A locking clamp needs an upper jaw that carries a swivelling pad and stands rigidly on its pressed steel frame. Take the centre of its 6.9 mm locating pin as datum, in mm, x towards the handles and y upwards. The frame's cheeks are 7.9 mm apart, and its back, which starts 13 mm behind the pin, offers a rest at about (22, 7.7). The pad turns on a 4.8 mm pin at (−90.1, −11.4), has ears 8.3 mm apart and a plate whose inner face is 11.5 mm from the pin, and must tilt 24 degrees either way. It pushes the jaw with 2 kN, upwards and 9.5 degrees towards the front. The jaw must pass a lip 40 mm high above the pad's face, which is 14 mm below the pad's pin. A lower jaw fills 11 mm round (19.5, −11), with a front edge from there to (−9, −21). The clamp is knocked about in workshops, and 100,000 jaws are needed a year.

The load passes 91 mm from the locating pin, so the joint must resist 182 N·m. A heel reaches back over the frame and rests on it 22 mm behind the pin. The tang is 7.8 mm thick, leaving 0.05 mm each side for a copper braze, which shares the moment.

I drop-forge the jaw in 42CrMo4 and harden it to 44 HRC after brazing, whose heat would soften it again. The outline is a flat C parted in its middle plane, with 5 degrees of draft and 1.5 mm rounded edges, so the outline needs no machining. Forged thickness scatters by some tenths of a millimetre, too much for the braze gaps and the pad's ears, so the dies leave 0.3 mm on each flat side, and both sides are ground to 7.8 mm, within 0.05 mm, before brazing. The two holes are drilled. The back leg is 23 mm wide, and bending and pull give it about 270 MPa, far below yield.

The tip is a radius of 11.5 mm round the pad's hole, so it backs the plate at every tilt. Flats either side stop the pad at 26 degrees. The hole is 5.5 mm, so the pin floats and the tip takes the clamping force.

The part in FreeCAD (millimetres):

```python
"""Fixed jaw. The origin is the lower jaw's pivot, 19.5 mm behind and 11 mm below the locating pin."""

from math import cos, radians, sin, tan

import FreeCAD as App
import Part
from FreeCAD import Vector

JAW_PIN = (-19.5, 11)
PIVOT_D = 7
PAD_HOLE_D = 5.5
JAW_T = 7.5
SHEET = 2.5
SIDE_PLAY = 0.2
BRAZE_GAP = 0.05
GAP = JAW_T + 2 * SIDE_PLAY  # between the cheeks
WIDE = GAP + 2 * SHEET
FIXED_JAW_T = GAP - 2 * BRAZE_GAP
PAD_AT, PAD_LEAN, PAD_GAP = (-107.3, -14.3), 9.5, 0.1
PAD_T = 2.5
PAD_RISE = 14


def at_pad(along, across):
    """A place measured from the middle of the pad faces."""
    a = radians(PAD_LEAN)
    return (PAD_AT[0] + along * cos(a) - across * sin(a), PAD_AT[1] + along * sin(a) + across * cos(a))


UPPER_PIN = at_pad(0, PAD_RISE + PAD_GAP / 2)
DRAFT = 5
EDGE_R = 1.5
TIP_HALF, TIP_R, TIP_SLOPE, SHOULDER_R = 10.5, PAD_RISE - PAD_T, 26, 1.9
TIP_POINT = PAD_RISE + PAD_GAP / 2 - TIP_R / cos(radians(TIP_SLOPE))
SHOULDER = TIP_POINT + TIP_HALF * tan(radians(TIP_SLOPE))
TIP = [(TIP_HALF, SHOULDER, SHOULDER_R), (0, TIP_POINT, TIP_R), (-TIP_HALF, SHOULDER, SHOULDER_R)]
BOW = [(68, 49, 11), (8, 45, 10), *TIP, (-6.5, 65, 19)]  # the C's top and front leg, with the pad's tip
HEEL = [(-40.5, 71, 22), (-11.5, 29.5, 18), (5, 25.8, 4.5), (5, 18.4, 2.6)]
TANG = [(-9.5, 20.3, 2), (-9.5, 12, 4), (-29, -8, 3), (-34.5, 17, 20)]
FIXED_JAW = [(*at_pad(u, v), r) for u, v, r in BOW] + HEEL + TANG


def outline(corners, inset=0):
    """A closed profile through the corners (x, y, radius), each rounded to its radius.

    The corners run anticlockwise; inset then moves the whole profile inwards.
    """
    inwards = Vector(0, 0, inset)  # crossed with a direction of travel, it points into the profile
    arcs = []
    for before, corner, after in zip(corners[-1:] + corners[:-1], corners, corners[1:] + corners[:1]):
        x, y, r = corner
        point = Vector(x, y, 0)
        back = (Vector(before[0], before[1], 0) - point).normalize()
        ahead = (Vector(after[0], after[1], 0) - point).normalize()
        half_angle = back.getAngle(ahead) / 2
        reach = r / tan(half_angle)
        start = point + back * reach
        middle = point + (back + ahead).normalize() * (r / sin(half_angle) - r)
        end = point + ahead * reach
        arcs.append((
            start + inwards.cross(back * -1),
            middle + inwards.cross((ahead - back).normalize()),
            end + inwards.cross(ahead),
        ))

    edges = []
    last = arcs[-1][2]
    for start, middle, end in arcs:
        edges.append(Part.LineSegment(last, start).toShape())
        edges.append(Part.Arc(start, middle, end).toShape())
        last = end
    return Part.Wire(edges)


FIXED_JAW_HOLES = [(JAW_PIN, PIVOT_D), (UPPER_PIN, PAD_HOLE_D)]

# Half the jaw as ground; its die forges it 0.3 mm thicker
height = FIXED_JAW_T / 2
base = outline(FIXED_JAW[::-1])
top = outline(FIXED_JAW[::-1], height * tan(radians(DRAFT))).translated(Vector(0, 0, height))
half = Part.makeLoft([base, top], True, True)
top_face = max(half.Faces, key=lambda face: face.CenterOfMass.z)
half = half.makeFillet(EDGE_R, top_face.Edges)

for (x, y), diameter in FIXED_JAW_HOLES:
    half = half.cut(Part.makeCylinder(diameter / 2, 2 * WIDE, Vector(x, y, -WIDE)))

result = half.fuse(half.mirror(Vector(0, 0, 0), Vector(0, 0, 1)))
Part.show(result)
```
